Behind the front plate of a robot's turning sensor head, 12 mm away on spacers, a second plate must carry a sonar driver in a plastic cover, one plate a year. The front plate bends forward into a foot; from the top of that bend, where its flat face begins, and from its centre line, M3 bolts come through at 19 mm to each side, 34 and 80 mm up, and two screws that hold a sensor tube to the front plate, with 4.2 mm heads, must stay within a driver's reach at 7.6 mm to each side, 15 mm up. The cover is fixed by 2.2 mm tapping screws on the centre line at 27 and 81 mm, the front plate is 50 mm wide and 86 mm tall above the bend, and a small hobby servo swings it all, so weight counts.

A flat plate with holes is all this needs, so it is cut by laser from 1.5 mm aluminium 5052-H32. At 50 x 82 mm it weighs 50 × 82 × 1.5 × 0.00268 = 16 g; the same plate in steel would be near 48 g on a small servo.

Its outline follows the front plate's width and top edge but starts 4 mm above the bend. Corners have a 3 mm radius. The four bolt holes are 3.4 mm, enough to take up small errors between the two plates.

The cover's screws cut their own thread in 1.7 mm holes, which saves two nuts. Two 6 mm holes stand in line with the sensor tube's screws: head and driver both pass, so the tube comes off without taking the plates apart.

Tumbling breaks the cut edges before the plate is painted.

The part in CadQuery (millimetres):

```python
"""Back plate."""

import cadquery as cq

SMALL_PILOT = 1.7
SHEET = 1.5
PLATE_W = 50
PLATE_H = 86
TUBE_S = 15
BACK_S = 4
PLATE_BOLTS = [(x, s) for x in (-19, 19) for s in (34, 80)]
PYRO_SCREWS = [(-7.6, 0), (7.6, 0)]
PLATE_R = 3
TUBE_SCREWS = [(x, TUBE_S + y) for x, y in PYRO_SCREWS]
MODULE_S = 54
COVER_SCREWS = [(0, -27), (0, 27)]

plate = (
    cq.Workplane("XY", origin=(0, BACK_S, 0))
    .box(PLATE_W, PLATE_H - BACK_S, SHEET, centered=(True, False, False))
    .edges("|Z")
    .fillet(PLATE_R)
    .faces(">Z")
    .workplane(origin=(0, 0, SHEET))
    .pushPoints(PLATE_BOLTS)
    .hole(3.4)
    .pushPoints(TUBE_SCREWS)
    .hole(6)  # for the driver
    .pushPoints([(x, MODULE_S + y) for x, y in COVER_SCREWS])
    .hole(SMALL_PILOT)
)

result = plate
```
